Inside a transport robot, this part holds a 182 mm long, 35 mm mounting rail with about 1 kg of fuses, contactor and safety controller, up to 99 mm tall and 100 mm deep, facing a service panel at the back, and it also takes that panel's two lower M4 screws. Measured from the axle's middle and the base plate's upper face, with y to the back, the plate has M5 threads at x = ±60, y = 85 and 215 mm, and screw ends stand 1 mm proud at (±67, 190), (±8, 168) and (±8, 212); the battery's mounting ends at y = 56 mm, a shelf hangs 127 mm up, and the panel's inner face is at y = 242 mm with its screws at x = ±86, 30 mm up. The rail has holes for M4 screws at x = ±85 mm. A screwdriver pushes on the terminals with 50 N, and 100 trays are needed a year.

One folded sheet can do both jobs: a wall in front for the rail, a floor, and two tabs behind for the panel. I use 2 mm 5052-H32, laser cut and folded.

The rail wall's rear face is at y = 70 mm, clear of the battery's mounting, so the deepest unit ends at 170 mm and leaves 72 mm for wires behind the panel. The rail's centre is 65 mm up. That leaves the 99 mm controller about 13 mm above the tray's floor and 12 mm under the shelf. A 50 N push on its upper terminals, 106 mm up, gives 50 × 106 / 128 = 41 MPa at the fold.

The back is cut away between the tabs, which are 20 mm wide. Holes of 10 mm let the floor lie flat over the screw ends. Holes for clinch nuts in wall and tabs give threads that 2 mm sheet cannot.

The model, in build123d:

```python
"""Switchgear tray. In place: z counts from the ground, and the base plate's upper face is at z = 133. Its front wall carries the rail, and two tabs at its back take the service panel's lower screws."""

import math
from build123d import *

SIDES = (1, -1)
CLEAR = {3: 3.4, 4: 4.5, 5: 5.5, 6: 6.6}  # clearance holes, ISO 273 medium
BELT = 128
PANEL_Y = 244


def facing_front(y):
    """Sketch plane at y with x to the right and z up; it extrudes toward -y."""
    return Plane.XZ.offset(-y)


PANEL_SCREW_X, PANEL_SCREW_Z, TAB_W = 86, 163, 20
BASE_T = 5
THIN = 2
BEND_R = {2: 2, 3: 4, 4: 4, 6: 10}
CLINCH_HOLE = {3: 4.2, 4: 5.4, 5: 6.4}
BASE_Z = BELT
FLOOR = BASE_Z + BASE_T
BEAM_Z = 385
DIN_Y = 70
DIN_Z = 198
DIN_SCREW = 85


def grid(centre, dx, dy):
    return [(centre[0] + i * dx / 2, centre[1] + j * dy / 2) for i in (SIDES if dx else (0,)) for j in (SIDES if dy else (0,))]


TRAY_SCREWS, DIN_SCREWS = grid((0, 150), 120, 130), grid((0, DIN_Z), 2 * DIN_SCREW, 0)
PANEL_TOP_SCREWS, PANEL_LOW_SCREWS = (grid((0, z), 2 * PANEL_SCREW_X, 0) for z in (BEAM_Z, PANEL_SCREW_Z))


def folded(thickness, *points):
    """The section of a folded sheet along a centre line with square corners."""
    line = [Vector(p) for p in points]
    lefts = [(b - a).normalized().rotate(Axis.Z, 90) * (thickness / 2) for a, b in zip(line, line[1:])]
    shifts = [lefts[0], *(a + b for a, b in zip(lefts, lefts[1:])), lefts[-1]]
    with BuildSketch() as section:
        with BuildLine():
            Polyline(*(p + s for p, s in zip(line, shifts)), *(p - s for p, s in zip(line[::-1], shifts[::-1])), close=True)
        make_face()
        for corner, shift, a, b in zip(line[1:], shifts[1:], lefts, lefts[1:]):
            inward = shift * math.copysign(1, a.cross(b).Z)
            fillet(section.vertices().sort_by_distance(corner + inward)[0], BEND_R[thickness])
            fillet(section.vertices().sort_by_distance(corner - inward)[0], BEND_R[thickness] + thickness)
    return section.sketch


def pattern(*groups):
    """A sketch of holes, from (diameter, points) pairs."""
    with BuildSketch() as holes:
        for d, points in groups:
            with Locations(points):
                Circle(d / 2)
    return holes.sketch


ROCKER_Y = 190
CLEVIS_HOLES = (44, 16)
CLEVIS_SCREWS = grid((0, ROCKER_Y), *CLEVIS_HOLES[::-1])
BUFFERS = grid((0, ROCKER_Y), 134, 0)

half, back, wide = THIN / 2, PANEL_Y - THIN - THIN / 2, PANEL_SCREW_X + TAB_W / 2
with BuildPart() as tray:
    with BuildSketch(Plane.YZ):
        add(folded(THIN, (DIN_Y - half, DIN_Z + 22), (DIN_Y - half, FLOOR + half), (back, FLOOR + half), (back, PANEL_SCREW_Z + TAB_W / 2)))
    extrude(amount=wide, both=True)
    with BuildSketch():
        with Locations((0, back)):
            RectangleRounded(2 * (wide - TAB_W), 24, 3)
        add(pattern((CLEAR[5], TRAY_SCREWS), (10, BUFFERS + CLEVIS_SCREWS)))
    extrude(amount=DIN_Z, mode=Mode.SUBTRACT)
    for y, points in ((DIN_Y, DIN_SCREWS), (back + half, PANEL_LOW_SCREWS)):
        with BuildSketch(facing_front(y)):
            add(pattern((CLINCH_HOLE[4], points)))
        extrude(amount=THIN, mode=Mode.SUBTRACT)

result = tray.part
```
